Where an abrasive belt seams the edge of a glass sheet, this cup must enclose the cut so that extraction catches the dust. It sits on a flat upright plate. Coordinates in the plate's plane start at the tool axis on the tool face, x sideways and y up. The 6 mm sheet passes square through the plate's plane, with its edge at x = -9 and its underside at y = -472, and extends toward minus x.

The belt is 40 mm wide, runs 5 to 45 mm off the plate, and goes from an 80 mm pulley at (-205, -130) to another at (60, -494). The sheet presses this cutting run 2 mm inward. The return run also crosses the cup's place, over a sprung 40 mm roller at (-40, -221), whose 80 mm arm pivots at (-21, -298) and swings 20° either way. M6 threads are at (6, -374) and (90, -388). A suction nozzle, 49 mm bore, ends at (83, -354), 38 mm off the plate and leaning 12° from upright. A hole of 48 mm at (36, -406) brings dust from behind the plate. A guard lies 65 mm off. 200 a year.

The outline has to wind between the lower pulley, the nozzle and the glass, with slits through several walls. At 200 a year that is a print, in PETG, which needs no mould. It is printed standing on its roof, so the hollow opens upward.

The cup is 64 mm deep, 1 mm short of the guard, with 2.5 mm walls. It passes the belt on the lower pulley by about 7 mm. The slits for the cutting run leave 3 mm at either face while the glass presses it, and 1.3 mm at the abrasive face when no sheet is in. The return run shifts with its roller, so its slits are wider, about 16 mm by the lower pulley and 33 mm beside the port: they allow for 20° of the arm's swing outward and 10° inward, enough for a belt 6 mm short. Further in, the belt would touch the cup, but the arm is swung there only to change the belt, and the cup, whose roof lies over the belt, comes off first. The glass has a slit 18 mm high, about 6 mm clear above and below. Air enters through these gaps and leaves by a 45 mm port facing the nozzle.

Two 17 mm posts carry the screws down to feet 6 mm thick. The holes are 9.4 mm, to take steel sleeves that bear the screws' preload, because PETG would creep and let them loosen.

The part in CadQuery (millimetres):

```python
"""Front dust cup."""

import math
import cadquery as cq


def polar(radius, angle, centre=(0, 0)):
    return centre[0] + radius * math.cos(math.radians(angle)), centre[1] + radius * math.sin(math.radians(angle))


CENTRE = (0, 0)
PULLEY_R = 40
PULLEY_WIDE = 44
BELT_T = 1
BELT_CENTRES = 450
BELT_MOTOR_AT = (-205, -130)
BELT_ANGLE = -54
ROLLER_AT = (170, 80)
ROLLER_R = 20
TENSION_ARM = 80
TENSION_ANGLE = 158
TENSION_SWING = 20
TENSION_PIVOT = polar(-TENSION_ARM, TENSION_ANGLE, ROLLER_AT)
NOZZLE_AT = (96, -295)
NOZZLE_LEAN = 12
NOZZLE_MOUTH = -60
GLASS_SLIT, CUP_DEEP, CUP_WALL, CUP_FOOT, CUP_PORT = (-60, -478, 0, -460), 64, 2.5, 6, 45
CUP_MOUTH = polar(NOZZLE_MOUTH - 0.3, 90 - NOZZLE_LEAN, NOZZLE_AT)
CUP_EDGE = [(-55, -490), (10, -508), (10, -471), (92, -409), polar(30, -NOZZLE_LEAN, CUP_MOUTH), polar(-66, -NOZZLE_LEAN, CUP_MOUTH), (-55, -440)]
CUP_SPOTS = [(6, -374), (90, -388)]
CUP_SLEEVE = (6.4, 9, 12, 1)  # bore, shank, flange and its thickness: a steel sleeve in each foot takes the screw's preload
BELT_PRESSED, BELT_CONTACT = 2, 378  # the edge bends each belt's free run so far aside, so far from its motor: 5 N at a tension of 150 N
HOSE_STAND = 38


def belt_loop(grown, swing=0):
    """The line round a belt's pulleys and roller, so far outside them, with its bend at the glass; swing: of the tensioner, toward slack."""
    wheels = [(CENTRE, PULLEY_R + grown), ((BELT_CENTRES, 0), PULLEY_R + grown), (polar(TENSION_ARM, TENSION_ANGLE + swing, TENSION_PIVOT), ROLLER_R + grown)]
    leaves = [math.degrees(math.atan2(b[1] - a[1], b[0] - a[0]) - math.acos((ra - rb) / math.dist(a, b))) for (a, ra), (b, rb) in zip(wheels, wheels[1:] + wheels)]
    wraps = [(leaves[2], leaves[0] + 0.3), (leaves[0] - 1.5, leaves[1]), (leaves[1], leaves[2])]
    drive, idler, roller = [[polar(r, start + (end - start) % 360 * k / 2, at) for k in range(3)] for (at, r), (start, end) in zip(wheels, wraps)]
    return (
        cq.Workplane("XY")
        .moveTo(*drive[0])
        .threePointArc(drive[1], drive[2])
        .lineTo(BELT_CONTACT, BELT_PRESSED - 0.1 - PULLEY_R - grown)
        .lineTo(*idler[0])
        .threePointArc(idler[1], idler[2])
        .lineTo(*roller[0])
        .threePointArc(roller[1], roller[2])
        .close()
    )


slit = (
    belt_loop(BELT_T + 3, -TENSION_SWING)
    .extrude(PULLEY_WIDE + 4)
    .cut(belt_loop(-3, TENSION_SWING / 2).extrude(PULLEY_WIDE + 4))
    .rotate((0, 0, 0), (0, 0, 1), BELT_ANGLE)
    .translate((*BELT_MOTOR_AT, 0))
)

x0, y0, x1, y1 = GLASS_SLIT
glass = (
    cq.Workplane("XY")
    .box(x1 - x0, y1 - y0, CUP_DEEP, centered=False)
    .edges("|Z")
    .fillet(4)
    .translate((x0, y0, 0))
)

port = (
    cq.Workplane("XZ", origin=(0, 1, 0))
    .circle(CUP_PORT / 2)
    .extrude(CUP_WALL + 2)
    .rotate((0, 0, 0), (0, 0, 1), -NOZZLE_LEAN)
    .translate((*CUP_MOUTH, HOSE_STAND))
)

# cup, open at the bottom, with a post for each screw
part = (
    cq.Workplane("XY")
    .polyline(CUP_EDGE)
    .close()
    .extrude(CUP_DEEP)
    .edges("|Z")
    .fillet(5)
    .faces("<Z")
    .shell(-CUP_WALL)
    .union(cq.Workplane("XY").pushPoints(CUP_SPOTS).circle(17 / 2).extrude(CUP_DEEP))
)

# belt slits: their upright edges are the shortest, so their centres lie lowest
part = part.cut(slit).edges("|Z").edges("<Z").fillet(0.7)

part = (
    part.cut(glass)
    .faces(">Z")
    .workplane(origin=(0, 0, CUP_DEEP))
    .pushPoints(CUP_SPOTS)
    .cboreHole(CUP_SLEEVE[1] + 0.4, CUP_SLEEVE[2] + 1, CUP_DEEP - CUP_FOOT)
    .cut(port)
)

result = part
```
